A swinging gear arm drives the left wheel of a floor robot, and this cover closes its gear case. Measure from the pivot axis, rearward and up, with depth from the motor's face. The case's rim is at depth 15.7. On the pivot, the motor's pinion ends at 5.2 and its shaft at 5.5. Three 2 mm pins, ending at 16.75, stand at (12.2, -1.5), (24.3, -3.0) and (34.5, 3.8); the gears on the first two end at 8.0 and 11.1. The wheel gear at (51, 4) has a 4.2 mm bore. Screws of 2.2 mm sit at (38.8, -8.2), (12, 11.3) and (62, 15). A bearing 8.25 across lies on the pivot, from 17.8 to 20.1. A spring pulls rearward with 8 N, 28.5 above the pivot, and a switch lever inboard of it must be worked as the arm drops 23 degrees. There the arm must stop: the roof over it, from 21 to 22.7 above the pivot, has a slot for this, which ends 9.8 behind the pivot. The skin below leaves little room for the dropped arm. Yearly need: 100,000.

Besides closing the case, the cover has to turn in a bearing, take the spring, work the switch and stop the dropped arm. One PA6 moulding does all of it: tough enough for the horn, and a fair sliding partner for the bearing.

The plate is 1.8 mm thick. Blind seats hold the pins' outer ends, and bosses on the first two reach to 0.25 mm from their gears, so each gear stays in its layer. A thin boss on the pivot, which ends at depth 5.9, keeps the motor's pinion on its shaft. A 4.05 mm peg enters the wheel gear's bore.

On the pivot stands a trunnion 8 mm across and 2.4 long. The horn rises beside it to a 2 mm spring eye. It is 3 mm thick, but only 1.8 thick and 10 wide at its foot; there 8 N at 16.4 mm gives about 4.4 MPa, little enough for a load that never lets go. A 3 mm peg, 6 long, reaches inboard to the switch lever. At 23 degrees the horn's rear flank stands upright and meets the end of the roof's slot. A 1.1 mm bevel under the first pin's lobe gives the dropped arm its room.

CAD program (CadQuery, mm):

```python
"""Left gear cover."""

import math
import cadquery as cq


def polar(radius, angle):
    """A place on a circle; the angle runs from straight down toward the rear."""
    return radius * math.sin(math.radians(angle)), -radius * math.cos(math.radians(angle))


def step(start, length, angle):
    return start[0] + length * math.cos(math.radians(angle)), start[1] + length * math.sin(math.radians(angle))


THIN = 1.7  # hoods, gear cases and small covers
DRAFT = 0.6
PLAY = 0.25  # between mouldings
SMALL_CLEAR = 2.5
SMALL_BOSS = 4.6
ORIGIN = [(0, 0)]
FINE = 0.5
COARSE = 0.75
PINION = 13
CLUSTER_WHEEL = 36
LAST_PINION = 12
WHEEL_GEAR = 32
FINE_CENTRES = FINE * (PINION + CLUSTER_WHEEL) / 2
CASE_FLOOR = 1.6
CASE_LID = 1.8
CASE_DRAFT = 1
FACE, LAYER = 2.8, 3.1  # width of a fine wheel, and the step from one to the next
FIRST = CASE_FLOOR + 0.4
LONG_CASE = 15.7
PIN_D = 2
LONG_PIN = 16
TYRE_D = 70
AXLE = (32.5, TYRE_D / 2)  # the wheel's, rearward from the robot's middle and up from the floor, as PIVOT is
PIVOT = (-18.5, 31)
TRUNNION_D = 8
ARM_SCREWS = [(38.8, -8.2), (12, 11.3), (62, 15)]  # from the pivot, rearward and up
ARM_WEB = (31, 43.2, -8.8, -6)  # the flat between two lobes, on which the first screw's boss lies
ARM_BEVEL, ARM_BEVEL_ANGLE = 1.1, 20  # under the cover's second lobe, where the dropped arm passes the panel's slope
HORN = [(-6, 12), (-9, 19), (-9, 32), (-2.3, 32), (-2.3, 24.6), (0.2, 24.6), (5.5, 12)]  # works the spring and the drop switch
HORN_W, SPRING_EYE = 3, (-5.5, 28.5)
HORN_PEG, HORN_PEG_D, HORN_PEG_L = (-7, 24.8), 3, 6  # it meets the drop switch in the last 4 degrees of the swing
BLEND = 1.5  # radius between the lobes and the screw bosses


def level_at(z):
    return cq.Workplane("XY", origin=(0, 0, z))


def discs(points, diameter, z0, z1, draft=0):
    """Round bosses or holes from z0 to z1; they narrow on the way by the draft."""
    return level_at(z0).pushPoints(points).circle(diameter / 2).extrude(z1 - z0, taper=draft)


def turned(points):
    """A profile in radius and z, revolved about z."""
    return cq.Workplane("XZ").polyline(points).close().revolve(360, (0, 0, 0), (0, 1, 0))


def seat(centre, diameter, mouth, floor):
    """A short, straight hole with a lead-in, that grips a pin."""
    radius, lead = diameter / 2, 0.3
    hole = turned([(0, mouth), (radius + lead, mouth), (radius, mouth + lead), (radius, floor), (0, floor)])
    return hole.translate((*centre, 0))


def case_outline(circles, ears, diameter):
    """The gears' circles and the screw bosses, blended."""
    grown = cq.Sketch()
    for centre, radius in circles:
        grown = grown.push([centre]).circle(radius + THIN + BLEND).reset()
    for centre in ears:
        grown = grown.push([centre]).circle(diameter / 2 + BLEND).reset()
    rim = grown.clean().faces().val().outerWire()
    return cq.Sketch().face(rim.offset2D(-BLEND)[0])


def bearing_to(start, end):
    return math.degrees(math.atan2(end[1] - start[1], end[0] - start[0]))


def pin_ends(depth, length):
    low = (depth + CASE_LID - length) / 2
    return low - 0.05, low + length + 0.05


def arm_axes():
    """Motor, three clusters and the wheel, from the pivot rearward and up."""
    wheel = (AXLE[0] - PIVOT[0], AXLE[1] - PIVOT[1])
    first, second = step((0, 0), FINE_CENTRES, -7), step((0, 0), 2 * FINE_CENTRES, -7)
    span, last = math.dist(second, wheel), COARSE * (LAST_PINION + WHEEL_GEAR) / 2
    lift = math.degrees(math.acos((FINE_CENTRES ** 2 + span ** 2 - last ** 2) / (2 * FINE_CENTRES * span)))
    return [(0, 0), first, second, step(second, FINE_CENTRES, bearing_to(second, wheel) + lift), wheel]


ARM_AXES = arm_axes()
ARM_LOBES = list(zip(ARM_AXES, (11.4, 10.1, 10.1, 10.1, 13.2)))


def cluster_stops(cover, motor, axes, depth, length):
    """Bosses under a cover, which keep the motor's pinion on its shaft and the gears in their layers."""
    cover = cover.union(discs([motor], 2.4, depth + 0.5, FIRST + LAYER + 0.8, DRAFT))
    for level, centre in enumerate(axes):
        end = min(FIRST + level * LAYER + FACE + LAYER + 0.1 + PLAY, depth)
        if level < 2 and end < depth - 0.5:
            cover = cover.union(discs([centre], 4.6, depth + 0.5, end, DRAFT))
        else:
            end = depth
        cover = cover.cut(seat(centre, PIN_D + 0.05, end, pin_ends(depth, length)[1]))
    return cover


def make_left_gear_cover():
    outside, lobe = LONG_CASE + CASE_LID, ARM_LOBES[1][1] + THIN

    bevel = turned([
        (lobe - 2 * ARM_BEVEL, outside + ARM_BEVEL),
        (lobe + ARM_BEVEL, outside + ARM_BEVEL),
        (lobe + ARM_BEVEL, outside - 2 * ARM_BEVEL),
    ])
    sector = (
        level_at(outside + ARM_BEVEL)
        .polyline([(0, 0), polar(2 * lobe, -ARM_BEVEL_ANGLE), polar(2 * lobe, ARM_BEVEL_ANGLE)])
        .close()
        .extrude(LONG_CASE - outside - ARM_BEVEL, taper=CASE_DRAFT)
    )
    bevel = bevel.intersect(sector).translate((*ARM_AXES[1], 0))

    # plate
    x0, x1, y0, y1 = ARM_WEB
    web = cq.Sketch().rect(x1 - x0, y1 - y0).vertices().fillet(0.6)
    cover = (
        level_at(LONG_CASE)
        .placeSketch(case_outline(ARM_LOBES, ARM_SCREWS, SMALL_BOSS))
        .extrude(CASE_LID, taper=DRAFT)
        .union(
            cq.Workplane("XY", origin=((x0 + x1) / 2, (y0 + y1) / 2, LONG_CASE))
            .placeSketch(web)
            .extrude(CASE_LID, taper=DRAFT)
        )
        .cut(bevel)
    )

    # horn, thicker where it is clear of the case
    horn = cq.Sketch().polygon([*HORN[::-1], HORN[-1]]).vertices().fillet(0.8)
    thickening = (
        level_at(LONG_CASE)
        .placeSketch(horn)
        .extrude(outside - HORN_W - LONG_CASE, taper=DRAFT)
        .intersect(
            level_at(LONG_CASE)
            .center(0, (14.5 + 40) / 2)
            .rect(40, 40 - 14.5)
            .extrude(outside - HORN_W - LONG_CASE, taper=DRAFT)
        )
    )
    cover = (
        cover
        .union(level_at(LONG_CASE).placeSketch(horn).extrude(CASE_LID, taper=DRAFT))
        .union(thickening)
        .union(discs([HORN_PEG], HORN_PEG_D, outside - HORN_W, outside - HORN_W - HORN_PEG_L, DRAFT))
    )

    cover = cover.union(discs(ORIGIN, TRUNNION_D, outside, outside + 2.4))
    cover = cover.union(discs(ARM_AXES[4:], 4.05, LONG_CASE, LONG_CASE - 5, DRAFT))
    cover = cluster_stops(cover, ARM_AXES[0], ARM_AXES[1:4], LONG_CASE, LONG_PIN)
    return (
        cover
        .cut(discs(ORIGIN, TRUNNION_D - 3.4, outside + 2.4, outside))
        .cut(discs(ARM_SCREWS, SMALL_CLEAR, LONG_CASE, outside))
        .cut(discs([SPRING_EYE], 2, outside - HORN_W, outside))
    )


result = make_left_gear_cover()
```
